In a three-pole, 30 A knife switch, this part carries the pivot of one blade and leads its current on to a fuse clip. The blade is 3 mm thick and 13 mm wide, and turns through 46 degrees on an M4 bolt whose axis lies 28.5 mm above a flat brass strap; the strap has M5 threads 24 mm to one side of the pivot and 12 mm to the other, in line with the pole, and the fuse clip is clamped on top of this part by the screw at 24 mm. The drive pushes along the pole with up to 3.0 Nm / 35 mm / 3 = 29 N at the pivot, the bolt must be able to press the contact faces onto the blade, and the yearly need is 6,000, for dry indoor use.

The blade needs a pivot that also conducts, so the part is a U of 1 mm phosphor bronze, stamped, bent and silvered. Its legs lean in from a wide base to a 3 mm gap, the blade's thickness. Being thin and springy, they let the bolt press them onto both faces of the blade. Each leg ends in a round of 6.5 mm radius, the same as the blade's end, with a 4.1 mm hole for the bolt.

The foot extends both ways. The drive's 29 N acts 28.5 mm up and tips the post with 0.83 Nm. Two screws 36 mm apart take this as about 23 N each. With a foot on one side only, a neck of 10 x 1 mm would have to bear it in bending.

The longer foot reaches under the fuse clip, so current passes straight from one to the other. Even if that neck carries all of it, 30 A / 10 mm2 = 3 A/mm2. The bends have a 2 mm inside radius, twice the thickness, to spare the bronze.

The model, in CadQuery:

```python
"""Hinge post. Screwed down on both sides of the pivot."""

from math import atan2, copysign, tan
import cadquery as cq

SHEET = 1.5
LEG_H = 72
FLOOR = LEG_H + SHEET
FIBRE = 2
BASE_T = 12
BASE_Z = FLOOR + FIBRE
DECK = BASE_Z + BASE_T
STRAP_PITCH = 12
STRAP_W = 14
STRAP_T = 6
STRAP_SINK = 2
LEAF = 1
CONTACT_W = 13
CLIP_Y = 13
PIVOT_Y = 37
SEAT = DECK + STRAP_T - STRAP_SINK
POST_Y = PIVOT_Y + STRAP_PITCH
PIVOT_Z = LEG_H + 47
BLADE_T = 3


def both_sides(half):
    return [(-x, y) for x, y in half[::-1]] + half


def block(leg, d, r):
    """Solid bounded by the middle line of the U moved out by d; r: the middle radius of each bend."""
    (x0, z0), (x1, z1), (x2, z2) = leg
    lean = atan2(x0 - x1, z1 - z0)
    half = [
        (x0 + d * (1 / tan(atan2(z1 - z0, x0 - x1) / 2)), z0 - d),
        (x1 + d, z1 + d * tan(lean / 2)),
        (x2 + d, z2),
    ]
    return (
        cq.Workplane("XZ")
        .polyline(both_sides(half))
        .close()
        .extrude(CONTACT_W / 2, both=True)
        .edges("|Y and (not <Z) and (not >Z)")
        .fillet(r - d)
        .edges("|Y and <Z")
        .fillet(r + d)
    )


def contact(leg, screws=(STRAP_PITCH, 2 * STRAP_PITCH), t=LEAF):
    """A spring U on a foot; leg: the middle line of one side; screws: their places along y."""
    path = [(5.5 + 3 * t, t / 2), *leg]
    spring = block(path, t / 2, 2.5 * t).cut(block(path, -t / 2, 2.5 * t))
    for y in screws:
        length = abs(y) - 2.5
        middle = copysign(CONTACT_W / 2 + 1.5 + length / 2, y)
        neck = cq.Workplane("XY").center(0, y / 2).rect(10, abs(y)).extrude(t)
        pad = (
            cq.Workplane("XY")
            .center(0, middle)
            .rect(STRAP_W, length)
            .extrude(t)
            .edges("|Z")
            .fillet(3)
        )
        spring = spring.union(neck.union(pad))
    holes = cq.Workplane("XY").pushPoints([(0, y) for y in screws]).circle(5.3 / 2).extrude(t)
    return spring.cut(holes)


x, height = (BLADE_T + LEAF) / 2, PIVOT_Z - SEAT + LEAF
post = contact([(x, height - 7.5), (x, height)], (CLIP_Y - PIVOT_Y, POST_Y - PIVOT_Y))
for side in (x, -x):
    post = post.union(
        cq.Workplane("YZ", origin=(side - LEAF / 2, 0, height)).circle(CONTACT_W / 2).extrude(LEAF)
    )
post = post.cut(
    cq.Workplane("YZ", origin=(0, 0, height)).circle(4.1 / 2).extrude(x + LEAF, both=True)
)

result = post
```
